The wrist of our desktop robot arm is a short bent tube, Ø38, packed round a small motor. Design the cover for its open side.

Coordinates: tube axis x, the lower joint's axis z, origin where they cross. The tube turns down to −z; the bend's outside has a 27.5 mm radius about (x 8.5, z −8.5). The body's rim is at z = 0.5. At the back it has two bosses, Ø3.6 with 1.3 mm pilot holes, at (−13.9, ±5.5). At the front a collar has its inner face at x = 17 on the tube's axis. The face leans forward by 0.6°, to x = 17.15 at z = 14, where it has an M1.6 thread along x at y = 0. Behind the collar, at x = 12.1, two lips of the body rise 2 mm above the rim. Their outer faces, at y = ±16.5, locate the cover sideways from within.

The motor's ear reaches up to z = 11.9 between x = 9.1 and 11.1, so nothing can stand on the rim there. Two standoffs run from the ear to the collar at y = ±3.5, with their tops at z = 11.5. A circuit board at y = −9.75, from x = −8.5 to 8.5, has its top edge at z = 2.5 and must be kept from rising. Expect handling knocks only, dry air, and 3,000 pieces a year.

Only the back has bosses, so the front must hang on the collar. I give the cover a lug inside its front edge. An M1.6 screw runs through it along x into the collar's thread. The screwdriver comes in through a hole in the dome, on the same line. At z = 14 the 3.6 mm hole's lower edge is at 12.2, just over the motor's ear at 11.9.

The lug's 5 mm wide pad lies on the collar, while the rest of the edge stays clear, by 0.2 mm at the rim and 0.6 mm at the top, since the draft leans the two faces apart. The screw therefore pulls on a defined face.

At the back two 1.7 mm tapping screws sit in 3.6 mm wells on 1.2 mm floors. Two ribs end 0.1 mm over the circuit board's top corners and keep it down.

The part is moulded in ABS with a 2.2 mm wall. The mould parts at the rim, and one pin slide forms the screwdriver hole through dome and lug.

The model, in CadQuery:

```python
"""Wrist cover."""

import math
import cadquery as cq

WALL, DRAFT = 2.2, 0.6
SLOPE = math.tan(math.radians(DRAFT))
BEND = 8.5  # radius of a bend's centre line
SEAM, COVER_GAP = 0.5, 0.2  # between links, and between a cover's end and what it faces, here the collar
RIB = 1.3
FINE_HEAD, FINE_HOLE, FINE_FLOOR = 3.6, 1.9, 1.2  # for the wrist cover's 1.7 mm screws
WRIST_R, WRIST_END, WRIST_RING, WRIST_RIM = 19, 33, 16, 0.5
WRIST_SCREWS, WRIST_SIDE_SCREW, WRIST_LUG = [(-13.9, -5.5), (-13.9, 5.5)], 14, 1.7
WRIST_PAD = (5, WRIST_SIDE_SCREW - 2.3, WRIST_SIDE_SCREW + 2.2)  # on the lug: width, bottom and top
CARD_SIZE, CARD_STAY = 17, (5, 9)  # the link's board; its edge lies under two stays of the cover
CARD_Y, CARD_Z = -9.75, -14.5  # the middle of its lower edge


def pin(x, y, d, root, tip):
    """An upright round boss or well, d across at the tip and drafted towards the root above it."""
    height = root - tip
    return cq.Workplane(obj=cq.Solid.makeCone(d / 2, d / 2 + height * SLOPE, height, cq.Vector(x, y, tip), cq.Vector(0, 0, 1)))


def rib(x, y, size, root, tip):
    """A rib hanging from the root, `size` at the tip and drafted towards the root."""
    height = root - tip
    grow = height * SLOPE
    return (
        cq.Workplane(cq.Plane((x, y, root), (1, 0, 0), (0, 0, -1)))
        .rect(size[0] + 2 * grow, size[1] + 2 * grow)
        .extrude(height, taper=DRAFT)
    )


def link_skin(wall=0):
    """The upper half of the link's outside, or with `wall` of the inside of its cover."""
    r = WRIST_R - wall
    half = cq.Workplane("YZ", origin=(BEND, 0, 0)).moveTo(-r, 0).threePointArc((0, r), (r, 0)).close()
    tube = half.extrude(WRIST_END - SEAM / 2 - BEND)
    bend = (
        cq.Workplane("YZ", origin=(BEND, 0, 0))
        .moveTo(-r, 0)
        .threePointArc((0, r), (r, 0))
        .close()
        .revolve(90, (0, -BEND, 0), (-1, -BEND, 0))
    )
    return tube.union(bend)


def ring_face(z=0):
    """The inner face of the plate in the link's round end; it leans by the draft."""
    return WRIST_END - WRIST_RING + z * SLOPE


def cover_zone(start, end):
    """What lies above the rim from start to end. The ends lean in."""
    z0, z1 = WRIST_RIM, 40
    return (
        cq.Workplane("XZ")
        .polyline([
            (start + z0 * SLOPE, z0),
            (end - z0 * SLOPE, z0),
            (end - z1 * SLOPE, z1),
            (start + z1 * SLOPE, z1),
        ])
        .close()
        .extrude(40, both=True)
    )


WRIST_LUG_X = ring_face() - 0.2 - WRIST_LUG


def wrist_side_hole():
    length = WRIST_LUG_X + 14
    root = FINE_HEAD / 2 + length * math.tan(math.radians(0.5))
    well = cq.Workplane(obj=cq.Solid.makeCone(root, FINE_HEAD / 2, length, cq.Vector(-14, 0, WRIST_SIDE_SCREW), cq.Vector(1, 0, 0)))
    hole = cq.Workplane("YZ").center(0, WRIST_SIDE_SCREW).circle(FINE_HOLE / 2).extrude(ring_face() + 1)
    return well.union(hole)


def make_wrist_cover():
    low, high = WRIST_PAD[1:]

    room = link_skin(WALL)
    # two ribs that keep the link's board down
    for side in (-1, 1):
        room = room.cut(rib(side * CARD_STAY[1], CARD_Y, (CARD_STAY[0], RIB), CARD_Z + CARD_SIZE + 18, CARD_Z + CARD_SIZE + 0.1))
    for x, y in WRIST_SCREWS:
        room = room.cut(pin(x, y, FINE_HEAD + 2, 30, WRIST_RIM - 1))
    room = room.cut(rib(WRIST_LUG_X + WRIST_LUG / 2 - 0.2, 0, (WRIST_LUG, 7), 20, low))

    # the screws sit at the bottom of wells
    part = link_skin().intersect(cover_zone(-50, ring_face() - COVER_GAP)).cut(room)
    for x, y in WRIST_SCREWS:
        part = part.cut(pin(x, y, FINE_HEAD, 30, WRIST_RIM + FINE_FLOOR))
    part = part.cut(
        cq.Workplane("XY", origin=(0, 0, WRIST_RIM - 1)).pushPoints(WRIST_SCREWS).circle(FINE_HOLE / 2).extrude(4)
    )

    # the lug's face lies on the collar
    pad = (
        cq.Workplane("XZ")
        .polyline([
            (WRIST_LUG_X + 1, low),
            (ring_face(low), low),
            (ring_face(high), high),
            (WRIST_LUG_X + 1, high),
        ])
        .close()
        .extrude(WRIST_PAD[0] / 2, both=True)
    )
    return part.union(pad).cut(wrist_side_hole())


result = make_wrist_cover()
```
